Inside a mower deck, two blades turn against each other and throw grass forward and inward. A baffle must gather both streams and send them rearward between the blades. Take the midpoint between the spindles as datum, with "ahead" square to the line that joins them. The spindles stand 238 mm to each side, and each blade sweeps a 470 mm circle. The deck's flat steel roof is the ceiling, and the blades' undersides run 97.5 mm below it. At roof level the front wall is 238 mm ahead, with a 22.5 mm inner corner radius. The skirt's lower edge is 103.5 mm below the roof. Expect wet grass, grit and the odd stone. One per deck, 20,000 a year.

The baffle is a V that points rearward into the gap between the two blade circles. Its tip is about 73 mm ahead of the spindle line, and its arms run forward and outward along the circles. Each arm bends once more, by 36°, to follow its circle. The smallest clearance to a blade is about 4.5 mm, close enough to leave little grass going round again.

It is one strip of 2.5 mm S235, stamped, bent with 5 mm inner radii, welded to the roof and powder coated with the deck. The strip is 101 mm high, so it reaches 3.5 mm below the blades and still ends 2.5 mm above the skirt's edge.

The arms stop 216 mm ahead, where the roof begins to curve into the front wall. Up to there the top edge is straight and lies flat for welding.

The model, in OpenSCAD:

```openscad
/*
Deck baffle. It follows both blade circles into the gap between them, and turns the two streams rearward.
Built on its side: x runs ahead of the spindles' midpoint and z aside of it; the strip's height lies along y, half to each side of the origin.
*/

$fn = 96;

DECK_T = 2.5;
DECK_LOW = 74;
DECK_TOP = 180;
BAFFLE = [[216, 131], [187, 67], [68, 0]];  // ahead of the spindles' midpoint, and aside of it

points = concat(BAFFLE, [for (i = [len(BAFFLE) - 2 : -1 : 0]) [BAFFLE[i][0], -BAFFLE[i][1]]]);
width = DECK_TOP - DECK_LOW - 2 * DECK_T;
t = DECK_T;
r = 2 * DECK_T;

last = len(points) - 1;

// Direction of the leg that starts at point i
function heading(i) =
    let (leg = points[i + 1] - points[i])
    atan2(leg[1], leg[0]);

// Unit vector to the left of a heading
function left(h) = [-sin(h), cos(h)];

// Points of the bend at point i, d to the left of the line
function bend(i, d) =
    let (
        u = points[i] - points[i - 1],
        v = points[i + 1] - points[i],
        h = heading(i - 1),
        turn = atan2(cross(u, v), u * v),
        radius = sign(turn) * (r + t / 2),
        centre = points[i] + radius / cos(turn / 2) * left(h + turn / 2),
        steps = ceil(abs(turn) / 360 * $fn)
    )
    [for (k = [0 : steps]) centre + (d - radius) * left(h + turn * k / steps)];

// The whole line with its bends, shifted d to the left
function line(d) = concat(
    [points[0] + d * left(heading(0))],
    [for (i = [1 : last - 1]) for (p = bend(i, d)) p],
    [points[last] + d * left(heading(last - 1))]
);

function reverse(list) = [for (i = [len(list) - 1 : -1 : 0]) list[i]];

rotate([90, 0, 0])
    linear_extrude(height = width, center = true)
        polygon(concat(line(t / 2), reverse(line(-t / 2))));
```
